Insulation is needed between copper and iron in a motor's stator slots. A slot is 200 mm long and runs from radius 27.3 to 42 mm. It is 5.0 mm wide at the inner end and 10.1 at the outer, with straight sides and 2.5 mm corner radii. It opens to the bore through a 2.4 mm mouth, which a separate wedge will close. The wedge is a U of aramid paper: its back also covers the undersides of the tooth tips, and its legs lie inside the liner out to radius 31 mm, which leaves 3.7 mm along the paper from wire to iron.

Seventeen turns of four 0.95 mm enamelled strands are drawn in through the mouth and then bent sharply over at both ends of the iron. The supply is a switched 340 V bus. The winding runs at 140 °C and may touch 155 °C before it trips. Leave as much slot as you can for copper. Eighteen slots and 1,200 motors make 21,600 a year.

The liner has to be thin, tough against dragged wire, and sound well above 155 °C. Aramid paper of 0.25 mm does all three. It is cut flat and folded to the slot, so it needs no moulding tool.

It covers one side, the back and the other side in a single piece, from tooth tip to tooth tip, with no seam facing the iron. It stays open toward the mouth so that the wire can enter. The outer corners follow the slot's 2.5 mm radius. A sharp fold would stand off the iron there and waste copper room.

It is 205 mm long, so a 2.5 mm cuff stands out at each end. Without it, the wire would be bent over the bare stamped edge of the last sheet. On both sides together the paper takes only 0.5 mm of the slot's width.

CAD program (CadQuery, mm):

```python
"""Slot liner. Aramid paper, folded to the slot, from one tooth tip round to the other."""

from math import cos, radians, tan
import cadquery as cq

STACK_L = 200
SLOTS = 18
TOOTH_W = 4.6
SLOT_IN = 27.3
SLOT_OUT = 42
SLOT_R = 2.5
LINER_T, CUFF = 0.25, 2.5


def slot_half_width(x, inset=0):
    """Teeth have parallel flanks, so a slot widens outward."""
    flank = radians(180 / SLOTS)
    return x * tan(flank) - (TOOTH_W / 2 + inset) / cos(flank)


def slot_shape(start, inset=0):
    end = SLOT_OUT - inset
    corners = [(x, side * slot_half_width(x, inset)) for x, side in ((start, -1), (end, -1), (end, 1), (start, 1))]
    return (
        cq.Workplane("XY")
        .polyline(corners)
        .close()
        .extrude(STACK_L / 2 + CUFF, both=True)
        .edges("|Z and >X")
        .fillet(SLOT_R - inset)
    )


liner = slot_shape(SLOT_IN).cut(slot_shape(SLOT_IN - 1, LINER_T))

result = liner
```
